A loose wiring loom passes a car's parking brake lever and has to be held there.

- The clip mounts in an 8 mm round hole in a steel foot 4.5 mm thick.
- Under that hole the floor has a 16 mm hole with 20 mm of free depth.
- It is fitted by hand, from above, without tools.
- The loom is up to 20 mm across. Its wires are laid in a few at a time after the clip is in place, and must not fall out.
- Temperatures run from -30 to 80 °C.
- 150,000 a year.

Fitting without tools calls for a springy snap, so I mould the clip in one piece from PA6.

The peg is round like its hole but cut to 4 mm thickness, and two slits free its wings. They close as the tapered tip enters. Then they open under the foot, where the barbs are 9 mm across against the 8 mm hole. The barbs start 4.8 mm below the base, which leaves 0.3 mm of play on the 4.5 mm foot. The peg is 14 mm long, so 9.5 mm stands in the floor's hole.

Above a 14 mm base sits an open loop with a 24 mm bore and a 2 mm wall. Its mouth faces up and is only 1 mm wide. A 12 mm mouth would pass a few wires at a time and still be narrower than the full loom. That doesn't hold loose wires, though: they can leave as they came, a few at a time, and a loom under 12 mm can leave whole. Even a thin wire of 0.35 mm² is about 1.3 mm across, so it doesn't slip out through 1 mm. Each lip has a bevel 1 mm wide and 1.7 mm deep on its outer edge, so that the mouth starts almost 3 mm wide. On square lips a 3 mm wire would press the mouth shut instead of open. Wires are then pressed in one behind another, and the lips spring shut after each. For a 3 mm wire each lip gives 1 mm, which strains the 2 mm wall by only about 0.25%. The loop is 6 mm wide, and the whole clip parts on one flat middle plane in a simple mould.

The model, in CadQuery:

```python
"""Harness clip, drawn from the foot's upper face; x points up."""

import cadquery as cq

PLAY = 0.3  # between the foot's underside and the barbs
BRACKET_T = 4.5
CLIP_W, PEG_T, CLIP_WALL = 6, 4, 2
LOOP_AT, LOOP_R, LOOP_MOUTH = 21, 14, 1
BEVEL_W, BEVEL_D = 1, 1.7  # on each lip's outer edge, so that a wire presses the mouth open
CLIP_BASE = 14
BARB_X = -BRACKET_T - PLAY
PEG = [(-2.5, 0), (-2.5, 3.8), (BARB_X, 3.8), (BARB_X, 4.5), (-8.5, 4.1, 8), (-14, 2, 1.7), (-14, 0)]
PEG_STEM, PEG_SLIT = 2, [(0, 1), (-11.5, 1, 0.4), (-11.5, 1.9, 0.4), (-7, 3), (0, 2.5)]


def outline(corners):
    """A face through corners (x, y) or (x, y, radius)."""
    sketch = cq.Sketch().polygon([c[:2] for c in corners + corners[:1]])
    for x, y, radius in [c for c in corners if len(c) > 2]:
        corner = cq.selectors.NearestToPointSelector((x, y, 0))
        sketch = sketch.reset().vertices(corner).fillet(radius)
    return sketch.reset()


slit = cq.Workplane("XY").placeSketch(outline(PEG_SLIT)).extrude(PEG_T, both=True)

peg = (
    cq.Workplane("XY")
    .placeSketch(outline(PEG))
    .revolve(360, (0, 0, 0), (1, 0, 0))
    .intersect(cq.Workplane("XY").box(2 * LOOP_AT, CLIP_BASE, PEG_T))
    .cut(slit)
    .cut(slit.mirror("XZ"))
    .union(cq.Workplane("XY").box(-2 * PEG[0][0], PEG_STEM, PEG_T))
)

base = cq.Workplane("XY")
loop_centre = cq.Workplane("XY", origin=(LOOP_AT, 0, 0))
lip, crown = LOOP_MOUTH / 2, LOOP_AT + LOOP_R
# One side of the mouth; the bevel's slope runs on past the loop's crown
mouth_side = [(LOOP_AT, lip), (crown - BEVEL_D, lip), (crown + BEVEL_D, lip + 2 * BEVEL_W)]
mouth = (
    cq.Workplane("XY")
    .placeSketch(outline(mouth_side + [(x, -y) for x, y in mouth_side[::-1]]))
    .extrude(CLIP_W, both=True)
)
loop = (
    loop_centre.cylinder(CLIP_W, LOOP_R)
    .union(base.box(CLIP_WALL, CLIP_BASE, CLIP_W, centered=(False, True, True)))
    .union(base.box(LOOP_AT, 1.5 * CLIP_WALL, CLIP_W, centered=(False, True, True)))
    .cut(loop_centre.cylinder(2 * CLIP_W, LOOP_R - CLIP_WALL))
    .cut(mouth)
)

result = peg.union(loop)
```
